- First of three heat-insulating layers over the roof of a vacuum oven's heated chamber.
- Datum: x from the cabinet's middle, y rearward from its front, z up from two steel rings on which the layer lies. These are 40 mm wide, centred at y 38 and 188.
- The second layer lies at z 12.
- At each side, the first side layer ends at z 0, between x 172.5 and 184.5. The next one rises past it at x 184.5.
- Front and rear layers face it at y 13 and y 276.5.
- Retaining pins, 3 mm with 4.5 mm feet, stand on both rings at x ±135.
- Two 6.5 mm heater ends rise at x 110, y 74 and x 84, y 152, then run out to the rear with their axes at z 8.25 at most.
- Two upright 6 mm sensor tubes pass at x 155.5, y 109.5 and 116.5. No hot air may rise beside them.
- Heater sheaths reach 500 °C.
- 2,000 a year.

Heater sheaths at 500 °C call for mineral fibre, so I take soft aluminium silicate blanket, stocked as ceramic fibre board, and cut it flat from the roll. Its dust is classed as carcinogenic when breathed in, so it is cut under extraction, with gloves and a P3 mask.

The mat is 369 x 263.5 x 12 mm. Its width covers the upper edge of the first side layer and butts against the second. That makes a stepped joint, with no straight gap for heat to leave by.

The heater ends reach 8.25 + 3.25 = 11.5 mm above the rings, so they never reach the layers above, which need no slits. Two slits, 12 mm wide, give each tube 2.75 mm a side. They start 6 mm ahead of the points where the tubes rise, and run out through the rear edge.

The two sensor tubes get holes of their own 6 mm diameter. Cut out, these would leave only 7 - 6 = 1 mm of wool between them, which tears out of soft blanket and lets hot air rise there. So I leave them out of the flat cut and have them pierced with a pointed 6 mm spike, which takes no wool away. The wool then closes on the tubes and stops the draught. The model shows these two holes as the tubes fill them. Four 4.5 mm holes pass over the feet of the pins.

The model, in FreeCAD:

```python
"""Inner top insulation."""

import FreeCAD as App
import Part
from FreeCAD import Vector

SHEET = 1
RING_Y = (38, 188)  # middles of the two steel rings
ROOM_W = 300
ROOM_D = 300
WALL = 2.5
RIM_Y = -26
BACK_Y = RIM_Y + ROOM_D
BACK_OUT = BACK_Y + WALL
OUT_X = ROOM_W / 2 + WALL
RIB_H = 20
HEATER_PITCH = 26
HEATER_REACH = 110
HEATER_Y = sum(RING_Y) / 2
HEATER_ENDS = (HEATER_REACH, HEATER_REACH - HEATER_PITCH)
POCKET_D = 6
POCKET_PITCH = 7
POCKET_X = OUT_X + POCKET_D / 2
SENSOR_Y, BULB_Y = HEATER_Y - POCKET_PITCH / 2, HEATER_Y + POCKET_PITCH / 2
BLANKET = 12
WOOL_FRONT = SHEET + BLANKET
SLIT_W = 12
WOOL_X = OUT_X + RIB_H
SLITS = [(x, HEATER_Y + k * HEATER_PITCH) for x, k in zip(HEATER_ENDS, (-1.5, 1.5))]  # x, y where the heater's ends rise; each slit's round end is centred there
WOOL_PIN_FOOT = 4.5
LONG_PINS = [(s * 135, y) for y in RING_Y for s in (-1, 1)]  # on the rings
half_width = WOOL_X + BLANKET
pins = LONG_PINS
slits = SLITS


def slit(x, y):
    """A slit with a round end at y, open at the back."""
    r = SLIT_W / 2
    end = BACK_OUT + r
    a, b = Vector(x - r, y, 0), Vector(x + r, y, 0)
    c, d = Vector(x + r, end, 0), Vector(x - r, end, 0)
    wire = Part.Wire([
        Part.Arc(a, Vector(x, y - r, 0), b).toShape(),
        Part.LineSegment(b, c).toShape(),
        Part.LineSegment(c, d).toShape(),
        Part.LineSegment(d, a).toShape(),
    ])
    return Part.Face(wire).extrude(Vector(0, 0, BLANKET))


wool = Part.makeBox(2 * half_width, BACK_OUT - WOOL_FRONT, BLANKET, Vector(-half_width, WOOL_FRONT, 0))
cuts = [Part.makeCylinder(WOOL_PIN_FOOT / 2, BLANKET, Vector(x, y, 0)) for x, y in pins]
# the sensor tubes' holes, as the tubes fill them: pierced with a spike, not cut out, so that the wool closes on the tubes and no hot air rises beside them
cuts += [Part.makeCylinder(POCKET_D / 2, BLANKET, Vector(POCKET_X, y, 0)) for y in (SENSOR_Y, BULB_Y)]
cuts += [slit(x, y) for x, y in slits]

result = wool.cut(cuts)
Part.show(result)
```
